The tray guides a slide-in battery under a drone's frame plate and lines it up with its plug. Measure from the centre of the pack's front face, y toward the tail. The pack is 46 mm square with 10 mm corners, weighs 330 g, and its first 5 mm taper by 2 mm a side; cooling slots lie at y 27 to 53 in each face. A key rib, 2 mm wide and high, runs along its top at x 8.5, from y 6 to the tail. The pack stops 1 mm short of the tray's front on foam pads. The frame plate's underside is 27.3 mm above the axis, with M2.5 screws from above at x ±28.3, y 4.4 and 50.4. Under the plate hang bolt heads, 4.7 mm across and 1.4 mm deep, at x ±21.8, y 24.1, and nuts, 6.3 mm across, with screw ends that reach 2.8 mm down, at x ±15.25, y 4.65. A circuit board stands upright with its rear face at y -13.6, on M2 screws at x ±20 and 19 mm above and below the axis. Its plug, 21 x 10 mm, reaches back to y 6.4 and must not be levered by the pack. The hull's floor is 28 mm below the axis. Hard landings put 13 N on the tray. 100 a year.

Pack and plug must meet blind, so the tray locates both. Behind the tapered nose, a band 8 mm long guides the pack with 0.15 mm play a side. Past it the play opens to 0.4, so that the pack slides freely over the rest. The front wall, 1.6 mm thick, fits round the plug with 0.15 mm play and takes sideways knocks off its solder joints. Powder printing holds only about ±0.3 mm, which can use up all of the 0.3 mm that the band and the plug's opening leave across, so as printed the pack or the plug can jam. Drawn 0.3 mm wider across, neither would jam, but the widest prints would then leave 0.45 mm a side instead of 0.3, too loose to guide the pack onto its plug. So the close play stays, and each tray is fitted by hand: it is tried with a pack of the largest size and with a plug, and scraped at the band and the opening until both slide freely. At 100 a year that work is bearable.

Four posts, 11 mm long, carry the board ahead of that wall, and brass inserts in them take its screws. Four lugs at the top hold the larger inserts for the frame's screws; 13 N shared among them is little.

The walls are 1.1 mm. Large windows in the sides and the floor let air reach the pack's slots, and two more in the front wall lie above and below the plug. The top is open under the plate.

Posts, lugs and a shaped channel in one piece call for powder printing, in PA12, dyed and then scraped to fit.

The part in CadQuery (millimetres):

```python
"""Battery tray. A close band behind the front wall carries the pack's nose, and a collar in that wall backs the plug.
The brief's datum, the centre of the pack's front face, lies at (0, -8.4, 58) here; y points to the tail and z up."""

import cadquery as cq

LEAD_IN = 0.3
ARM_Z = 96


def both_sides(*spots):
    return [(side * x, *rest) for x, *rest in spots for side in (1, -1)]


WALL = 1.1
CLAMP_AXIS = 9.5
PLATE_T = 1.2
LOWER_PLATE_Z = ARM_Z - CLAMP_AXIS - PLATE_T
TRAY_SCREWS = both_sides((28.3, -4), (28.3, 42))
PACK_Y = -8.4
PACK_Z = 58
PACK_SIDE = 46
PACK_CORNER = 10
PACK_PLAY = 0.4
PACK_SLACK = 1
PACK_GUIDE = 0.15  # play a side at the band and round the plug; both are scraped to fit after printing
PACK_TAPER = (2, 5)
TRAY_END, TRAY_FRONT_T = 47, 1.6
POWER_Y = -22
POWER_SCREWS = both_sides((20, 19), (20, -19))
XT90 = (21, 10, 20)


def block(x0, x1, y0, y1, z0, z1):
    return cq.Workplane(origin=(x0, y0, z0)).box(x1 - x0, y1 - y0, z1 - z0, centered=False)


def rounded(width, height, radius):
    return cq.Sketch().rect(width, height).vertices().fillet(radius)


def pack_section(inset=0):
    return rounded(PACK_SIDE - 2 * inset, PACK_SIDE - 2 * inset, PACK_CORNER - inset)


def across(y, z=PACK_Z):
    """A workplane across the pack, which faces the front."""
    return cq.Workplane("XZ", origin=(0, y, z))


def pack_bore(y0, y1, play):
    """The pack's room from y0 to y1, with play a side."""
    return across(y0).placeSketch(pack_section(-play)).extrude(y0 - y1)


def pack_funnel(y0, y1, play0, play1):
    """The pack's room where the play changes from y0 to y1."""
    end = pack_section(-play1).moved(cq.Location((0, 0, y0 - y1)))
    return across(y0).placeSketch(pack_section(-play0), end).loft()


def xt_section(width, height, play=0):
    """An XT plug's outline. The two bevels key it and mark its minus pole, which lies at -x."""
    x, y, bevel = width / 2 + play, height / 2 + play, 0.3 * height
    corners = [(x, y), (bevel - x, y), (-x, y - bevel), (-x, bevel - y), (bevel - x, -y), (x, -y), (x, y)]
    return cq.Sketch().polygon(corners).vertices(">X").fillet(0.5)


band = PACK_Y + PACK_TAPER[1] + 8  # the y at which the close band ends
inner = PACK_SIDE / 2 + PACK_PLAY
outer, floor, front = inner + WALL, PACK_Z - inner, PACK_Y - PACK_SLACK - TRAY_FRONT_T
pocket = PACK_Y - PACK_SLACK

# between the lugs the wall follows the pack's corners
shoulders = block(
    -outer - 1, outer + 1, TRAY_SCREWS[0][1] + 4.5, TRAY_SCREWS[2][1] - 4.5, PACK_Z, LOWER_PLATE_Z
).cut(pack_bore(PACK_Y, TRAY_END, PACK_PLAY + WALL + 0.1))

# each pair of lugs is one bar through the body, which the pack's room then parts
lugs = (
    cq.Workplane(origin=(0, 0, LOWER_PLATE_Z))
    .pushPoints([(0, TRAY_SCREWS[0][1]), (0, TRAY_SCREWS[2][1])])
    .slot2D(2 * TRAY_SCREWS[0][0] + 6.6, 6.6)
    .extrude(-7)
)

tray = (
    block(-outer, outer, front, TRAY_END, floor - WALL, LOWER_PLATE_Z)
    .edges("|Y and <Z")
    .fillet(PACK_CORNER)
    .union(lugs)
    .cut(pack_bore(pocket, PACK_Y + PACK_TAPER[1], PACK_PLAY))
    .cut(pack_bore(PACK_Y, band, PACK_GUIDE))
    .cut(pack_funnel(band, band + 2, PACK_GUIDE, PACK_PLAY))
    .cut(pack_bore(band + 2, TRAY_END, PACK_PLAY))
    .cut(pack_funnel(TRAY_END - 2, TRAY_END, PACK_PLAY, PACK_PLAY + LEAD_IN))
    .cut(block(-19, 19, pocket, TRAY_END, PACK_Z, LOWER_PLATE_Z))
    .cut(shoulders)
)

# windows in the sides and the floor
tray = tray.cut(
    cq.Workplane("YZ", origin=(0, 24.5, PACK_Z - 1)).placeSketch(rounded(33, 30, 5)).extrude(30, both=True)
).cut(cq.Workplane(origin=(0, 24.5, 0)).placeSketch(rounded(28, 34, 4)).extrude(PACK_Z))

# the plug's collar and the windows in the front wall
tray = tray.cut(across(pocket).placeSketch(xt_section(*XT90[:2], PACK_GUIDE)).extrude(TRAY_FRONT_T))
for rise, height in ((16, 15), (-14.5, 12)):
    tray = tray.cut(across(pocket, PACK_Z + rise).placeSketch(rounded(26, height, 4)).extrude(TRAY_FRONT_T))

# bosses for the power board, and the screw holes
tray = (
    tray.union(across(front).pushPoints(POWER_SCREWS).circle(6 / 2).extrude(front - POWER_Y))
    .cut(across(POWER_Y).pushPoints(POWER_SCREWS).circle(3 / 2).extrude(-5.5))
    .cut(cq.Workplane(origin=(0, 0, LOWER_PLATE_Z)).pushPoints(TRAY_SCREWS).circle(3.5 / 2).extrude(-5.5))
)

result = tray
```
